Two of these form the sides of a robot's upper arm, which is a closed box. Measure x from the middle of the arm, z from its centre line.
- End pieces: their shoulders are 180 mm apart. Each offers M3 threads 4.5 and 13.5 mm in from its shoulder, at z = ±16.5.
- Top and bottom panels: M3 threads at x = -67.5, 0 and 67.5, z = ±16.5. Their outer faces lie at z = ±22.5.
- All these threads start on one plane, which the plate's inner face meets.
- A cable clip with a 12 x 8 mm adhesive foot sits in the middle of the inner face.
- The arm bends with up to 26 N m in the plate's plane, shared by two plates.
- Cloth and hands brush along the outside, so nothing may catch.
- The arm lifts its own weight, so grams count.
- 400 pieces a year.

Strength is easy here; weight and a smooth outside shape the plate. It is 6061-T6, 179.8 x 45 x 3 mm, which leaves 0.1 mm at each end. The 3 mm is there for the fourteen countersunk M3 screws: their heads are 1.9 mm deep and lie flush.

Away from the screws that thickness is not needed. Two pockets of 80 x 24 mm in the inner face leave a 1.2 mm floor. Between them a 12 mm land stays at full height for the clip's foot. Through a pocket and a pair of screw holes, one plate's share of 13 N m gives under 25 MPa.

The plate is milled from both faces. The outer long edges get a 2 mm radius, so that cloth slides past. The pocket corners have 6.5 mm radius, which suits a stout cutter.

The part in CadQuery (millimetres):

```python
"""Side plate."""

import cadquery as cq

UPPER_ARM = 264
CLEAR = {2: 2.2, 2.5: 2.9, 3: 3.4, 4: 4.5, 8: 9}  # clearance holes
LINK_W = 44
PLATE_H = 45
WEB_T = 3
TONGUE_Z = 16.5
TONGUE_SCREWS = (4.5, 13.5)
SIDE_POCKET_H = 24
PANEL_T = 1.2
SIDE_Y = LINK_W / 2 - WEB_T
SHOULDER_SADDLE_LENGTH = 42
ELBOW_SADDLE_LENGTH = 42
SADDLE_FILLET = 6.5
SIDE_L = UPPER_ARM - SHOULDER_SADDLE_LENGTH - ELBOW_SADDLE_LENGTH
SIDE_LUGS = (-67.5, 0, 67.5)
CLIP_PAD = (12, 8)


def across(y):
    """The plane of a link's side view (x, z) at y; it looks to the right."""
    return cq.Workplane("XZ", origin=(0, y, 0))


def tongue_screws(root, way=1, height=0):
    return [(root + way * x, height + z) for x in TONGUE_SCREWS for z in (-TONGUE_Z, TONGUE_Z)]


SIDE_SCREWS = tongue_screws(-SIDE_L / 2) + tongue_screws(SIDE_L / 2, -1) + [(x, z) for x in SIDE_LUGS for z in (-TONGUE_Z, TONGUE_Z)]
SIDE_EDGE, SIDE_FLOOR, SIDE_RIB = 2, PANEL_T - LINK_W / 2, 8

plate = (
    across(-SIDE_Y)
    .rect(SIDE_L - 2 * 0.1, PLATE_H)
    .extrude(WEB_T)
    .faces("<Y")
    .edges("|X")
    .fillet(SIDE_EDGE)
)

# pockets in the inner face
pocket_start, pocket_end = CLIP_PAD[0] / 2, (SIDE_L - SIDE_RIB) / 2
pocket_x = (pocket_start + pocket_end) / 2
pockets = (
    across(SIDE_FLOOR)
    .pushPoints([(-pocket_x, 0), (pocket_x, 0)])
    .rect(pocket_end - pocket_start, SIDE_POCKET_H)
    .extrude(-WEB_T)
    .edges("|Y")
    .fillet(SADDLE_FILLET)
)
plate = plate.cut(pockets)

# holes for ISO 10642 screws
result = (
    plate.copyWorkplane(across(-LINK_W / 2))
    .pushPoints(SIDE_SCREWS)
    .cskHole(CLEAR[3], 2 * 1.12 * 3, 90)
)
```
